Pneumatic hands pick oily aluminium billets out of a table and load them into a lathe. This part is the finger that is screwed to each gripper jaw.

Datum: the gripper's axis and the jaw's face, jaws open.
- Each jaw is 20 mm wide and ends at radius 62 mm. It has M6 threads, 8.5 mm deep, at radii 27, 37, 47 and 57 mm.
- Jaws close by 10 mm. One finger must cover billets of 90 to 125 mm across, if need be in two mounting positions.
- Billets are 30 mm high and stand 22 mm out of their plate.
- The next billet's edge is at radius 83 mm.
- Parked hands hang over a tray whose rim is 81 mm from the jaw's face.
- Grip force: up to 700 N a finger.
- Coolant all day.
- Eight a cell, 1,200 a year.

I mill an L from C45 flat bar: a foot on the jaw and an upright that grips. C45 lets me induction-harden just the teeth; nickel keeps off the coolant.

The gripping face is at radius 64 mm, so the jaws cover 128 to 108 mm. The foot's two M6 holes are 20 mm apart. Moved 10 mm inward they meet the jaw's other threads, and the range is 108 to 88 mm.

The upright is 14 mm thick and ends at radius 78 mm, 5 mm from the next billet. It is 26 mm wide and 70 mm high. Four flutes, 0.5 mm deep at 5.5 mm pitch, leave ridges that bite through oil. They share the root's 6.5 mm radius, so one cutter does both. A 2 x 3 mm bevel leads the tip over the billet.

The weakest place is the 16 mm foot at the outer hole. The inner screw pulls with 1.8 kN, 20 mm away: 1,790 x 20 ÷ (15 x 16² / 6) = 56 MPa.

CAD program (CadQuery, mm):

```python
"""Finger."""

import cadquery as cq

CLEARANCE = {3: 3.4, 4: 4.5, 5: 5.5, 6: 6.6, 8: 9, 10: 11, 16: 17.5}
COUNTERBORE = {3: 6.5, 4: 8, 5: 10, 6: 11, 8: 15, 10: 18, 16: 26}
JAW_HOLES = (37, 57)
FINGER_WIDE, FINGER_FOOT, FINGER_HIGH, FINGER_FROM, FINGER_FACE, FINGER_BACK = 26, 16, 70, 30, 64, 78  # they grip 108 to 128 across
FINGER_LEAD = (2, 3)
FINGER_TEETH, TOOTH_PITCH, FINGER_ROUND = 4, 5.5, 6.5  # ridges that hold an oily blank
FINGER_HOLES = [(r, 0) for r in JAW_HOLES]

FINGER_SIDE = [(FINGER_FROM, 0), (FINGER_BACK, 0), (FINGER_BACK, FINGER_HIGH - 4), (FINGER_BACK - 4, FINGER_HIGH), (FINGER_FACE + FINGER_LEAD[0], FINGER_HIGH),
               (FINGER_FACE, FINGER_HIGH - FINGER_LEAD[1]), (FINGER_FACE, FINGER_FOOT), (FINGER_FROM, FINGER_FOOT)]


def make_finger():
    finger = (
        cq.Workplane("XZ")
        .polyline(FINGER_SIDE)
        .close()
        .extrude(FINGER_WIDE / 2, both=True)
        .edges(cq.selectors.NearestToPointSelector((FINGER_FACE, 0, FINGER_FOOT)))
        .fillet(FINGER_ROUND)
    )
    flutes = [(FINGER_FACE + 0.5 - FINGER_ROUND, FINGER_HIGH - FINGER_LEAD[1] - 0.5 - TOOTH_PITCH * (k + 0.5)) for k in range(FINGER_TEETH)]
    for x, z in flutes:
        finger = finger.cut(cq.Workplane("XZ").moveTo(x, z).circle(FINGER_ROUND).extrude(FINGER_WIDE / 2, both=True))
    return (
        finger.copyWorkplane(cq.Workplane("XY", origin=(0, 0, FINGER_FOOT - 7 + 11)))
        .pushPoints(FINGER_HOLES)
        .cboreHole(CLEARANCE[6], COUNTERBORE[6], 11)
    )


result = make_finger()
```
